- Purpose: one of four posts that hold a robot's upper stack above its base plate.
- Distance between the plates' facing surfaces: 110 mm.
- Below: a 5 mm plate with a 3.6 mm hole; an M3 screw comes up through it and enters 6.5 mm.
- Above: a 5 mm deck. At two posts an M3 screw enters 6.5 mm; at the other two, the M3 stud of a further post enters 7 mm.
- The post must be held against turning while these are tightened, from the side and near its top.
- A fixed foot stands 4 mm from the post's axis, near the bottom.
- Load: 2 kg above, braked at up to 6 m/s², shared by four posts.
- Indoors, dry. Eight a year.

Braking puts 2 × 6 / 4 = 3 N sideways on each post. With both ends clamped, the moment is 3 × 55 = 165 N·mm.

A 6 mm rod of 6061 aluminium with an M3 bore sees about 8 MPa at its ends, and passes the neighbouring foot with 1 mm to spare. It is turned from bar, faced to 110 mm and tapped at both ends.

The threads are 10 mm deep, so the 7 mm stud never bottoms. The drilled holes go to 13 mm, which gives the tap room to run out.

Two spanner flats, 5 mm apart and 8 mm long, hold the post while it is tightened. They start 16 mm below the top. The drill's point ends at 13.75 mm, so the flats are cut in solid metal and don't thin the threaded wall. The end edges are broken by only 0.2 mm, to keep the seat wide.

CAD program (CadQuery, mm):

```python
"""Lower post."""

import cadquery as cq

M3 = 3
CORE_M3 = 2.5
DRILL_POINT = 0.3  # height of a 118 degree point, in diameters
LOWER_POST_D, LOWER_POST_L = 6, 110
POST_THREAD, POST_DRILL = 10, 13
POST_FLAT, POST_FLAT_L, POST_FLAT_DROP = 0.5, 8, 16  # two spanner flats below the top end
POST_EDGE = 0.2


def blind_hole(d, depth, core, drilled):
    """A tapped or reamed hole, and the drilled one that goes before it."""
    return (
        cq.Workplane("XZ")
        .polyline([
            (0, 0),
            (d / 2, 0),
            (d / 2, -depth),
            (core / 2, -depth),
            (core / 2, -drilled),
            (0, -drilled - DRILL_POINT * core),
        ])
        .close()
        .revolve(360, (0, 0), (0, 1))
    )


def post(d, length):
    hole = blind_hole(M3, POST_THREAD, CORE_M3, POST_DRILL)
    flats = (
        cq.Workplane("XY", origin=(0, 0, length - POST_FLAT_DROP))
        .rarray(d, 1, 2, 1)
        .rect(2 * POST_FLAT, d)
        .extrude(-POST_FLAT_L)
    )
    return (
        cq.Workplane("XY")
        .circle(d / 2)
        .extrude(length)
        .edges("%CIRCLE")
        .chamfer(POST_EDGE)
        .cut(hole.translate((0, 0, length)))
        .cut(flats)
    )


body, hole = post(LOWER_POST_D, LOWER_POST_L), blind_hole(M3, POST_THREAD, CORE_M3, POST_DRILL)

result = body.cut(hole.rotate((0, 0, 0), (1, 0, 0), 180))
```
